Three terminals at up to 363 V lie open on the trigger coil of a solar cell tester's flash lamp, and a technician who reaches in from the rear must neither touch them nor miss the neon lamp that shows a remaining charge. The coil is a block 70 mm wide, 50 mm deep and 45 mm high; from the middle of its base, the terminals stand at x = 0 and ±23.3 with screw heads up to 53 mm high and wires leaving to front and rear, M3 threads lie in the top at x = ±11.7, 16 mm forward, and a 6 mm high-voltage cable leaves one end at a height of 32 mm. The neon lamp has a 10 mm threaded body 25 mm long and a 13 mm bezel, the air reaches about 55 °C, and 150 are needed a year.

At 150 a year a mould would not pay, so the cover is printed, in flame-retardant ABS: it insulates, and 55 °C is well below its softening point. Printed on its roof, it needs no support under the roof or the bosses.

It is a cap with 2 mm walls and 0.3 mm of play round the coil. The skirt laps 5 mm down the coil's sides and ends at 40 mm, 5 mm above the high-voltage cable. The roof's underside is at 58 mm, clear of the terminal screws.

Three notches in each long wall, 7 mm wide, let the wires out and are too narrow for a finger. Two bosses stand on the coil's top, so the M3 screws clamp against solid plastic and cannot bend the roof.

The rear wall runs on 23 mm past one end. A 10.3 mm hole there holds the neon lamp beside the coil, facing the technician, with its body out of the wires' way.

The part in CadQuery (millimetres):

```python
"""Coil cover. It shuts in the coil's terminals, and holds the charge indicator toward the technician at the rear."""

import cadquery as cq

CLEAR = {3: 3.4, 4: 4.5, 5: 5.5, 6: 6.6, 8: 9}
TRIGGER = (70, 50, 45)
COIL_COVER_Z, COIL_COVER_WALL, COIL_COVER_PLAY, COIL_COVER_NOTCH = (40, 60), 2, 0.3, 7
COIL_COVER_BOSS = 8
COIL_COVER_Y = -16
INDICATOR = (10, 25)
INDICATOR_X = -50

(low, high), wall = COIL_COVER_Z, COIL_COVER_WALL
length, width = (size + 2 * COIL_COVER_PLAY for size in TRIGGER[:2])

base = cq.Workplane("XY", origin=(0, 0, low))
fixings = cq.Workplane("XY", origin=(0, COIL_COVER_Y, TRIGGER[2])).rarray(TRIGGER[0] / 3, 1, 2, 1)
indicator_seat = cq.Workplane("XZ", origin=(INDICATOR_X, width / 2 + wall, sum(COIL_COVER_Z) / 2))

tab = cq.Workplane("XY", origin=(INDICATOR_X - INDICATOR[0], width / 2, low)).box(
    INDICATOR[0] - INDICATOR_X, wall, high - low, centered=False
)
cavity = base.rect(length, width).extrude(high - wall - low)
# the wires pass both walls
notches = base.rarray(TRIGGER[0] / 3, 1, 3, 1).rect(COIL_COVER_NOTCH, 2 * width).extrude(high - wall - low)

cover = (
    base.rect(length + 2 * wall, width + 2 * wall)
    .extrude(high - low)
    .edges("|Z")
    .fillet(wall)
    .union(tab)
    .cut(cavity)
    .cut(notches)
    .union(fixings.circle(COIL_COVER_BOSS / 2).extrude(high - TRIGGER[2]))
    .cut(fixings.circle(CLEAR[3] / 2).extrude(high - TRIGGER[2]))
    .cut(indicator_seat.circle((INDICATOR[0] + COIL_COVER_PLAY) / 2).extrude(wall))
)

result = cover
```
